- The hard core of an end-of-travel buffer on a robot's shoulder and elbow. A polyurethane sleeve round it takes the first touch; then the bush holds the arm.
- Sleeve: 34 outside, 22 inside, 24 mm long. It must stay on without glue and be replaceable.
- Seat, in steel or cast aluminium: a flat of at least 35 mm, with a bore of 22, 3 mm deep, and an M12 thread in its middle.
- Side load, the drive's peak plus the arm's weight: 18.2 kN at 19 mm above the seat, or 14.3 kN at 23 mm.
- Shop air with dust and spatter.
- 900 a year.

Side load on a short post means bending, so I clamp the bush with an M12 screw through its 13.5 mm bore, tightened to 55 kN, and give it a wide foot.

The foot is 34 mm across and 6 thick. It presses on the seat with 55 000 / 528 = 104 MPa from the screw, and up to 109 more at the edge from 18.2 kN x 19 mm. A 22 mm pilot centres it and ends 0.3 short of the bore's floor, so that the foot does the bearing.

Just above the foot the shank is 22 over 13.5 mm. The second load case is worse there: 233 MPa from the screw and 14.3 kN x 17 mm / 891 mm³ = 273 in bending, 506 together. Mild steel would yield; tempered 42CrMo4 doesn't.

A 25 mm collar, 4 mm high, keeps the sleeve on. Its cone lets the sleeve be pushed over, stretched by 14 %. Everything is round, so it is turned from bar.

The part in build123d (millimetres):

```python
"""Stop bush."""

from build123d import *

FIT = 0.04
LEAD = 0.5  # lead-in chamfer
CLEAR = {3: 3.4, 4: 4.5, 5: 5.5, 6: 6.6, 8: 9, 10: 11, 12: 13.5}  # clearance holes
BUFFER, BUSH, BUFFER_SCREW = (34, 24), (22, 3, 25, 4), 12  # sleeve: outside, length; bush: outside, depth of its pilot's seat, diameter and thickness of its collar
BUSH_FOOT, BUSH_GAP = 6, 0.3  # a bush stands on a foot as wide as its sleeve, and its pilot stays clear of the seat's floor
BUSH_TOP = BUSH_FOOT + BUFFER[1] + BUSH[3]


def spin(profile, on=Plane.XY, mode=Mode.ADD):
    """Revolves (radius, height) corners about the plane's normal; a third number rounds that corner."""
    with BuildSketch(mode=Mode.PRIVATE) as half:
        Polygon(*[p[:2] for p in profile], align=None)
        for r, h, radius in (p for p in profile if len(p) > 2):
            fillet(half.vertices().sort_by_distance((r, h, 0))[0], radius)
    upright = Plane(on.origin, x_dir=on.x_dir, z_dir=-on.y_dir)
    return revolve(upright * half.face(), Axis(on.origin, on.z_dir), mode=mode)


def bush_profile():
    """Pilot, foot, shank and collar; the sleeve is pushed on over the collar's cone."""
    d, sunk, collar, thick = BUSH
    bore, shank, foot, end, neck_top = CLEAR[BUFFER_SCREW] / 2, (d - FIT) / 2, BUFFER[0] / 2, BUSH_GAP - sunk, BUSH_TOP - thick
    return [(bore, end), (shank - LEAD, end), (shank, end + LEAD), (shank, 0), (foot, 0), (foot, BUSH_FOOT), (shank, BUSH_FOOT), (shank, neck_top),
            (collar / 2, neck_top), (collar / 2, neck_top + LEAD), (shank - LEAD, BUSH_TOP), (bore, BUSH_TOP)]


with BuildPart() as p:
    spin(bush_profile())

result = p.part
```
